A radio-controlled tracked carrier rides on trailing arms. This piece is the body of one arm and joins three round steel parts that are welded into it.

Measured from the pivot axis, with the machine standing:
- pivot hub, 48 mm diameter, at the pivot
- shock stud, 16 mm spigot, 44 mm behind and 56 mm below
- wheel axle, 25 mm spigot, 94.9 mm behind and 65 mm below

Measured outward from the plate's inner face:
- the wheel's load acts at 115 mm
- the shock's spring passes over the plate, its near side at 16.5 mm

Worst load: 2.5 kN upward on the wheel, when the machine balances on a ridge. The arm is then almost level.

It works in mud and gets stone knocks. 600 are needed a year.

The wheel hangs far outboard, so the plate is mainly twisted. With 15 mm of S355 the load acts 107.5 mm from mid-thickness: 2.5 kN × 107.5 = 269 N m. Where the plate is about 48 mm wide, near the axle, that gives 269,000 / (0.27 × 48 × 15²) = 92 MPa in shear, against roughly 205 at yield. A 10 mm plate would reach about 198 and have nothing left for knocks. The spring caps the thickness at 16.5, so 15 also leaves it 1.5 mm.

The outline is three arcs joined by straight tangents: radius 33 round the hub, 18 round the stud, 24 round the axle. This leaves 9 to 11 mm of metal round each hole for the weld, and no inside corner where a crack could start.

It is laser-cut, holes included, with 0.3 mm of play for the spigots. Then it is tumbled, welded and coated with the arm.

The part in CadQuery (millimetres):

```python
"""Arm plate."""

import math
import cadquery as cq

WELD_PLAY = 0.3  # round a spigot that is welded into a cut hole
BELT_T = 10
LUG_H = 12
WHEEL_D = 120
WHEEL_Z = LUG_H + BELT_T + WHEEL_D / 2
WHEEL_YS = [-455 + 185 * k for k in range(4)]
ARM_L, ARM_T, ARM_ROOT_D, ARM_EAR_D, ARM_HEAD_D, PIVOT_Z = 115, 15, 66, 36, 48, 147  # the arms trail
ROCKER_Y = -531
ARM_HUB_D = 48
ROCKER_SHOCK, ARM_SHOCK = ((36, -38), 30), ((44, -56), 10)  # the lower eye about the pivot, and the lean to the rear
SPIGOT_D = 25
STUD_SPIGOT_D = 16


def toward(point, length, angle):
    return (point[0] + length * math.cos(math.radians(angle)), point[1] + length * math.sin(math.radians(angle)))


def bearing_of(a, b):
    return math.degrees(math.atan2(b[1] - a[1], b[0] - a[0]))


def belt_normal(a, b):
    """The outward direction, in degrees, of a belt that runs anticlockwise from wheel a to wheel b, each (centre, radius)."""
    return bearing_of(a[0], b[0]) - math.degrees(math.acos((a[1] - b[1]) / math.dist(a[0], b[0])))


def belt_runs(wheels):
    """For each wheel: its centre and radius, the direction at which the belt meets it, and the wrap."""
    runs = []
    for before, wheel, after in zip(wheels[-1:] + wheels, wheels, wheels[1:] + wheels[:1]):
        meets = belt_normal(before, wheel)
        runs.append((*wheel, meets, (belt_normal(wheel, after) - meets) % 360))
    return runs


def about(point, origin):
    return (point[0] - origin[0], point[1] - origin[1])


WHEELS = [(y, WHEEL_Z) for y in WHEEL_YS]
ARM_FALL = math.degrees(math.asin((PIVOT_Z - WHEEL_Z) / ARM_L))
PIVOTS = [(ROCKER_Y, PIVOT_Z), *[toward(wheel, ARM_L, 180 - ARM_FALL) for wheel in WHEELS[1:]]]
SHOCK_MOUNTS = [ROCKER_SHOCK, *[ARM_SHOCK for _ in WHEELS[1:]]]
SHOCK_FEET = [(pivot[0] + y, pivot[1] + z) for pivot, ((y, z), _) in zip(PIVOTS, SHOCK_MOUNTS)]


def holes(*groups, plane="XY"):
    """Circles: each group is (diameter, places)."""
    circles = cq.Workplane(plane)
    for d, places in groups:
        circles = circles.pushPoints(places).circle(d / 2)
    return circles


def belt_loop(wheels, offset):
    """What a belt encloses that lies so far off these wheels."""
    runs = belt_runs([(centre, radius + offset) for centre, radius in wheels])
    centre, radius, meets, _ = runs[0]
    loop = cq.Workplane("XY").moveTo(*toward(centre, radius, meets))
    for k, (centre, radius, meets, wrap) in enumerate(runs):
        if k > 0:
            loop = loop.lineTo(*toward(centre, radius, meets))
        loop = loop.threePointArc(toward(centre, radius, meets + wrap / 2), toward(centre, radius, meets + wrap))
    return loop.close()


def arm_holes(k):
    """For hub, stud and axle, about the k-th pivot."""
    return holes((ARM_HUB_D + WELD_PLAY, [(0, 0)]), (STUD_SPIGOT_D + WELD_PLAY, [about(SHOCK_FEET[k], PIVOTS[k])]), (SPIGOT_D + WELD_PLAY, [about(WHEELS[k], PIVOTS[k])]))


ends = [((0, 0), ARM_ROOT_D / 2), (ARM_SHOCK[0], ARM_EAR_D / 2), (about(WHEELS[1], PIVOTS[1]), ARM_HEAD_D / 2)]
plate = belt_loop(ends, 0).extrude(ARM_T).cut(arm_holes(1).extrude(ARM_T))

result = plate
```
